- The back half of a robot's head shell; it comes off for service.
- Datum: the ears' axis at the seam plane; x across, y to the rear, z up.
- Front half: 246 wide at the seam, 250 over its half collars round the ears, crown at z 128, chin at −95. Its edge has a lip 2 mm long, 1.35 under the outer skin.
- Four posts end at y 52, M3 threads: x ±45, z 66; x ±58, z −28.
- Ears: round caps, 68 across at x ±112, tapering to x ±139, half covered by this piece.
- Microphones under the crown at x ±17, y 17, with foam ducts 8 mm wide.
- Neck opening: 132 across, from below.
- Inside, the neck's motor and cable reach y 54 and z 71 and swing 17 degrees each way about an axis along x at y 0, z −37.
- A 35 N push by hand. Painted.
- 300 a year.

Its edge has to match the front half all round, and its fixings lie deep inside, so it is moulded in ABS, 2.5 mm thick, and painted. The dome is 117 mm deep. Its centre of curvature lies 6 mm in front of the seam, which gives draft right up to the edge.

Inside the edge a rebate, 2.3 mm from the seam plane and 1.2 mm under the skin, takes the front's lip with 0.15 mm of play. The halves then line up by themselves, and no light shows through the seam.

Four wells, 7 mm across with 1 degree of draft, run in from the back to the posts. Their floors are 2.5 mm thick and bear on the posts' ends, so the M3 screws pull against metal and don't bend the dome.

At each side the skin flares through a 10 mm blend into half a collar round the ear. Two 2 mm microphone holes are drilled in the crown afterwards, which spares the mould thin pins.

The model, in CadQuery:

```python
"""Head rear, built facing forward: its dome points to -Y. Half a turn about Z brings it to the brief's datum."""

import math
import cadquery as cq


def pair(x, y):
    return [(-x, y), (x, y)]


def four(x, y):
    return pair(x, -y) + pair(x, y)


SKIN = 2.5  # mouldings
INSIDE_R = SKIN / 2
SHEET = 2
CLEAR = {3: 3.4, 4: 4.5, 5: 5.5, 6: 6.6}  # ISO 273 medium
WELL_D = 7
SEAM = 0.3
HEAD_R = 123
CROWN = 128
CHIN = 95
CHIN_FULL = 2.3
HEAD_SINK = 6
THROAT_D = 132
LIP, LIP_UNDER, LIP_PLAY = 2, 1.35, 0.15  # the front half's lip lies in a rebate of the rear half
EAR_D = 68
EAR_RIM_X = 112
EAR_TAPER = 0.09
EAR_ROOT_X, EAR_BLEND, EAR_PLAY, EAR_SINK = 125, 10, 1, 0.6  # the head flares into a collar round each ear
MIC_HOLES = four(17, 17)
MIC_HOLE = 2
FACE_PLATE_Y, WING_X = -50, 104
HEAD_POSTS = pair(45, 66) + pair(58, -28)
HEAD_POST_LENGTH = 100


def facing(y):
    """The upright plane at y, seen from the front."""
    return cq.Workplane("XZ", origin=(0, y, 0))


def oval(turn, fullness):
    """A point of the unit superellipse."""
    r = (abs(math.cos(turn)) ** fullness + abs(math.sin(turn)) ** fullness) ** (-1 / fullness)
    return r * math.cos(turn), r * math.sin(turn)


def head_point(turn):
    """A point (x, z) of the head's meridian."""
    u, v = oval(turn, 2 if turn > 0 else CHIN_FULL)
    return HEAD_R * u, v * (CROWN if turn > 0 else CHIN)


def inward(turn, inset):
    """The point that lies inset under the head's meridian."""
    step = 0.001
    x, z = head_point(turn)
    x0, z0 = head_point(turn - step)
    x1, z1 = head_point(turn + step)
    length = math.hypot(x1 - x0, z1 - z0)
    return x - inset * (z1 - z0) / length, z + inset * (x1 - x0) / length


def head(inset):
    """The front half of the head, inset under its skin; its axis lies behind the seam, which gives the draft."""
    meridian = [inward(math.radians(a), inset) for a in range(-80, 81, 10)]
    points = [(0, inset - CHIN), *meridian, (0, CROWN - inset)]
    return (
        facing(HEAD_SINK)
        .spline(points, tangents=[(1, 0), (-1, 0)])
        .close()
        .revolve(180, (0, 0, 0), (0, -1, 0))
    )


def head_slice(half, y0, y1):
    return half.intersect(
        cq.Workplane("XY", origin=(0, y0, 0)).box(300, y1 - y0, 300, centered=(True, False, True))
    )


def eared_head(inset, past=0):
    """The same with the ears' collars blended in; a room runs on past their mouths."""
    foot, mouth = WING_X - 10, EAR_ROOT_X + past
    rim = [(x, EAR_D / 2 + EAR_PLAY + SKIN - inset - EAR_TAPER * (x - EAR_RIM_X)) for x in (foot, mouth)]
    root = (
        cq.Workplane("XY", origin=(0, EAR_SINK, 0))
        .polyline([(foot, 0), *rim, (mouth, 0)])
        .close()
        .revolve(360, (0, 0, 0), (1, 0, 0))
    )
    collars = root.union(root.rotate((0, 0, 0), (0, 1, 0), 180))
    return (
        head_slice(collars, -150, HEAD_SINK)
        .union(head(inset))
        .edges()
        .filter(lambda e: e.geomType() == "BSPLINE" and abs(e.Center().x) > foot and e.Center().y < 0)
        .fillet(EAR_BLEND + inset)
    )


def throat():
    """The opening for the neck."""
    return cq.Workplane("XY", origin=(0, 0, 24 - CHIN)).circle(THROAT_D / 2).extrude(-80)


def head_half():
    return (
        head_slice(eared_head(0), -150, -SEAM / 2)
        .cut(head_slice(eared_head(LIP_UNDER - LIP_PLAY, 1), -LIP - SEAM, 1))
        .cut(throat())
    )


def head_wells(grow):
    """Round posts that widen by the draft."""
    r, length, draft = WELL_D / 2 + grow, 58, 1
    well = cq.Solid.makeCone(r, r + length * math.tan(math.radians(draft)), length)
    return (
        facing(grow - (FACE_PLATE_Y + SHEET + HEAD_POST_LENGTH + SKIN))
        .pushPoints(HEAD_POSTS)
        .eachpoint(lambda loc: well.moved(loc), True)
    )


def head_rear_moulding():
    room = eared_head(SKIN, 1).cut(head_wells(SKIN))
    inside = max(room.faces().vals(), key=lambda f: f.Area())
    well_edges = [e for wire in inside.innerWires() for e in wire.Edges()]
    room = room.newObject(well_edges).fillet(INSIDE_R)
    screws = cq.Workplane("XZ").pushPoints(HEAD_POSTS).circle(CLEAR[3] / 2).extrude(70)
    return head_half().cut(room).cut(head_wells(0)).cut(screws)


moulding = head_rear_moulding()

mics = (
    cq.Workplane("XY", origin=(0, 0, CROWN))
    .pushPoints(MIC_HOLES[:2])
    .circle(MIC_HOLE / 2)
    .extrude(-12)
)

result = moulding.cut(mics)
```
